- Holds a screw feeder's shelf beside a machine base.
- Datum: the shelf's underside, at the base's side face and the post's middle; x outward, z up.
- Base: two horizontal T-slots for M6, at z -266 and -184. The base's underside is at z -316.
- Shelf: 10 mm thick, on top, with M5 clearance holes at x 6. They lie at y 40 and -8 on the right of the machine, and at y -40 and 8 on the left.
- Two side brackets of 4 mm plate, their inner faces 124 mm apart; M4 clearance holes at x 6, z -18, -33 and -48.
- Height must adjust by 12 mm up or down at installation.
- Carries 5 kg, almost centred over it, and an operator leaning with 100 N at x 125.
- Indoors, within reach of hands. 240 a year, the same for both sides.

A leaning operator is the worst load: 100 N acting 119 mm outside the post's middle, or 12 N m. A plate 124 mm wide and 12 mm thick takes that with under 5 MPa, even across its slots. The 12 mm is there for the threads. Shelf and side brackets both screw into its edges, and M5 then has 3.5 mm of metal on each side.

Four upright slots, 34 by 6.6 mm, meet the two T-slots. They give 14 mm of adjustment each way, and the T-slots let the post slide front to back. The slots lie 94 mm apart, to hold the post square.

The shelf is off-centre, and by the opposite amount on the other side of the machine. I tap both pairs of holes in the top edge, at y ±8 and ±40, so one post fits both sides.

It is milled from 6061 plate, its edge holes are drilled in a jig, and it is tumbled to take the edges off where hands reach.

CAD program (build123d, mm):

```python
"""Feeder post. Here z = 0 is the shelf's top, 10 above the brief's datum; x and y are the same."""

from typing import NamedTuple
from build123d import *

RIGHT = (1, 0, 0)
BACK = (0, 1, 0)
UP = (0, 0, 1)
BOTH = (1, -1)
CUT = Mode.SUBTRACT
STANDING = (Align.CENTER, Align.CENTER, Align.MIN)
PITCH = {3: 0.5, 4: 0.7, 5: 0.8, 6: 1.0, 8: 1.25, 12: 1.75}
CLEARANCE = {3: 3.4, 4: 4.5, 5: 5.5, 6: 6.6}
WASHERS = {4: (4.3, 12, 1), 6: (6.4, 12, 1.6)}  # ISO 7093 and ISO 7089


def aim(point, way):
    """A place at the point with its z axis along the way."""
    return Plane(origin=point, x_dir=BACK if abs(way[0]) == 1 else RIGHT, z_dir=way).location


class Bolts(NamedTuple):
    """A pattern of screws. Each seat lies on the joint face with z toward the head; grip is what the screw clamps."""
    kind: str
    d: int
    length: int
    grip: float
    seats: list

    def at(self, *frames):
        return self._replace(seats=[frame * seat for frame in frames for seat in self.seats])


def bolts(kind, d, length, grip, way, points):
    return Bolts(kind, d, length, grip, [aim(point, way) for point in points])


HALF_W = 495
T_SLOT_Z = (50, 132)
BEAM_SEAT_Y = 668
X_CARRIAGE_TOP = 60
BACK_PLATE_T = 10
HEAD_Y = BEAM_SEAT_Y - X_CARRIAGE_TOP - BACK_PLATE_T
BIT_Y = -100
SHELF_Z = 326
SHELF_T = 10
FEEDERS = {s: Pos(s * HALF_W, HEAD_Y + BIT_Y, SHELF_Z) * Rot(0, 0, 90 - 90 * s) for s in BOTH}
POST_Y, POST_W, POST_T, POST_BOTTOM, POST_SLOTS, POST_SLOT_L, GUSSET_T = 482, 124, 12, 20 - SHELF_Z, 94, 34, 4
POSTS = {s: Pos(s * HALF_W, POST_Y, SHELF_Z) * Rot(0, 0, 90 - 90 * s) for s in BOTH}
POST_BOLTS = bolts("Cap", 6, 25, POST_T + WASHERS[6][2], RIGHT, [(0, s * POST_SLOTS / 2, z - SHELF_Z) for s in BOTH for z in T_SLOT_Z])
GUSSET_BOLTS = {s: bolts("Cap", 4, 12, GUSSET_T, (0, s, 0), [(POST_T / 2, s * POST_W / 2, -28 - 15 * k) for k in range(3)]) for s in BOTH}
SHELF_BOLTS = bolts("Cap", 5, 16, 4.5, UP, [(POST_T / 2, s * 24, -SHELF_T) for s in BOTH])


def slots(spots, length, width, angle=0):
    with BuildSketch() as sketch:
        with Locations(*spots):
            SlotOverall(length, width, rotation=angle)
    return sketch.sketch


def along_x(sketch, a, b, mode=Mode.ADD):
    extrude(Plane.YZ.offset(a) * sketch, b - a, dir=RIGHT, mode=mode)


def block(x0, x1, y0, y1, z0, z1, mode=Mode.ADD):
    with Locations(((x0 + x1) / 2, (y0 + y1) / 2, (z0 + z1) / 2)):
        Box(abs(x1 - x0), abs(y1 - y0), abs(z1 - z0), mode=mode)


def boss(d, z0, z1, *places, mode=Mode.ADD):
    with Locations(*[place * Pos(0, 0, z0) for place in places or [Pos()]]):
        Cylinder(d / 2, z1 - z0, align=STANDING, mode=mode)


def bore(d, z0, z1, *places):
    boss(d, z0, z1, *places, mode=CUT)


def tapped_holes(pattern, through=0):
    """Threads through a wall of the given thickness, or blind with the tap drill running on below them."""
    pitch = PITCH[pattern.d]
    depth = through or pattern.length - pattern.grip + 2 * pitch
    bore(pattern.d, -depth, 0, *pattern.seats)
    if not through:
        bore(pattern.d - pitch, -depth - 3 * pitch, 0, *pattern.seats)


with BuildPart() as post:
    block(0, POST_T, -POST_W / 2, POST_W / 2, POST_BOTTOM, -SHELF_T)
    along_x(slots([(place.position.Y, place.position.Z) for place in POST_BOLTS.seats], POST_SLOT_L, CLEARANCE[6], 90), 0, POST_T, CUT)
    for s in BOTH:
        tapped_holes(GUSSET_BOLTS[s])
        tapped_holes(SHELF_BOLTS.at(POSTS[s].inverse() * FEEDERS[s]))

result = post.part
```
